- Holds a 2.7 kg battery in place on the floor of a small outdoor robot.
- Battery: 160 long, 150 wide, 80 high, in mm. It slides in from the rear by a handle on its rear face.
- Datum: floor's top face on the centreline, under the axle; x forward, z up.
- The battery's front face must come to rest at x 182.
- A wall's near face lies at x 188.5, with nuts 2 proud of it; side walls at y ±111. Cables hang down to z 110.
- A foam pad on the door pushes the battery forward.
- Shock on rough ground: 5 g in any direction, 132 N.
- The space is closed and dry.
- Yearly need: 200.

The battery needs a guide on three sides and a stop in front; the floor is the fourth side. I fold a top hat from 1.5 mm 5052, with 12 mm feet for welding to the floor. Inside, it leaves 1.5 mm at each side and above, so the pack slides without rattling far.

The front stop is a flap folded down from the roof, in the same blank. Its inner face lies at x 182 and its outer face at 183.5, clear of the wall. It is 146 wide and ends 30 above the floor. At 5 g the battery pushes at its mid-height, 42 mm below the roof: 132 x 42 / (146 x 1.5² / 6) = 101 MPa, below the yield of about 190.

The hat starts at x 46, 24 ahead of the battery's rear face, so the handle stays free. A window in the roof saves weight where nothing bears.

The part in build123d (millimetres):

```python
"""Battery cage."""

from build123d import *

THIN = 1.5
SHEET = 2
PLATE = 3
STOUT = 4
BEND_R = {THIN: 1.5, SHEET: 2, PLATE: 4, STOUT: 5}
BATTERY, BATTERY_X, BATTERY_PLAY = (160, 150, 80), 102, 1.5  # its size, the x of its middle, and the play at each side and above
CAGE_REAR, CAGE_FOOT = 46, 12
CAGE_HALF = BATTERY[1] / 2 + BATTERY_PLAY + THIN


def outline(*corners):
    """A polygon; a corner (x, y, r) is rounded."""
    points = [c[:2] for c in corners]
    area = sum(a[0] * b[1] - b[0] * a[1] for a, b in zip(points, points[1:] + points[:1]))
    with BuildSketch() as sketch:
        Polygon(*(points if area > 0 else points[::-1]), align=None)
        for corner in corners:
            if len(corner) > 2 and corner[2]:
                fillet(sketch.vertices().sort_by_distance((*corner[:2], 0))[0], corner[2])
    return sketch.sketch


def panel(x0, x1, y0, y1, r=0):
    return outline((x0, y0, r), (x1, y0, r), (x1, y1, r), (x0, y1, r))


def folded(points, t):
    """The section of a folded sheet: one face runs through the points, and the metal lies to their left."""
    points, r = [Vector(p) for p in points], BEND_R[t]
    normals = [Vector(0, 0, 1).cross(b - a).normalized() for a, b in zip(points, points[1:])]
    near, far = [], []
    for p, n, m in zip(points, normals[:1] + normals, normals + normals[-1:]):
        turn, q = n.cross(m).Z, p + (n + m) * (t / (1 + n.dot(m)))
        radii = (0, 0) if abs(turn) < 1e-6 else (r + t, r) if turn > 0 else (r, r + t)
        near.append((p.X, p.Y, radii[0]))
        far.append((q.X, q.Y, radii[1]))
    return outline(*near, *far[::-1])


def hat(half, height, foot, t, top_half=None):
    """A top-hat section that stands on y = 0; half and height are outside sizes."""
    top = top_half or half
    return folded([(foot, t), (half, t), (top, height), (-top, height), (-half, t), (-foot, t)], t)


def flange(start, end, top, depth, t, way=-1):
    """Folds a flange down (or up, way = 1) from the edge start to end of a flat sheet that lies to its left."""
    start, edge, out = Vector(*start, top), Vector(end) - Vector(start), BEND_R[t] + t
    plane = Plane(origin=start, x_dir=edge.cross(Vector(0, 0, 1)), z_dir=-edge)
    points = [(out, -depth), (out, 0), (-1, 0)] if way < 0 else [(-1, 0), (out, 0), (out, depth)]
    extrude(plane * folded(points, t), amount=edge.length, dir=edge)


def block(x0, x1, y0, y1, z0, z1, r=0, mode=Mode.ADD):
    extrude(Plane.XY.offset(z0) * panel(x0, x1, y0, y1, r), amount=z1 - z0, mode=mode)


height, front, out = BATTERY[2] + BATTERY_PLAY + THIN, BATTERY_X + BATTERY[0] / 2 - BEND_R[THIN], BEND_R[THIN] + THIN
with BuildPart() as piece:
    extrude(Plane.YZ.offset(CAGE_REAR) * hat(CAGE_HALF, height, CAGE_HALF + CAGE_FOOT, THIN), amount=front - CAGE_REAR)
    flange((front, out + 2 - CAGE_HALF), (front, CAGE_HALF - out - 2), height, height - 30, THIN)
    block(CAGE_REAR + 20, front - 20, 24 - CAGE_HALF, CAGE_HALF - 24, height - 3, height + 1, 10, Mode.SUBTRACT)

result = piece.part
```
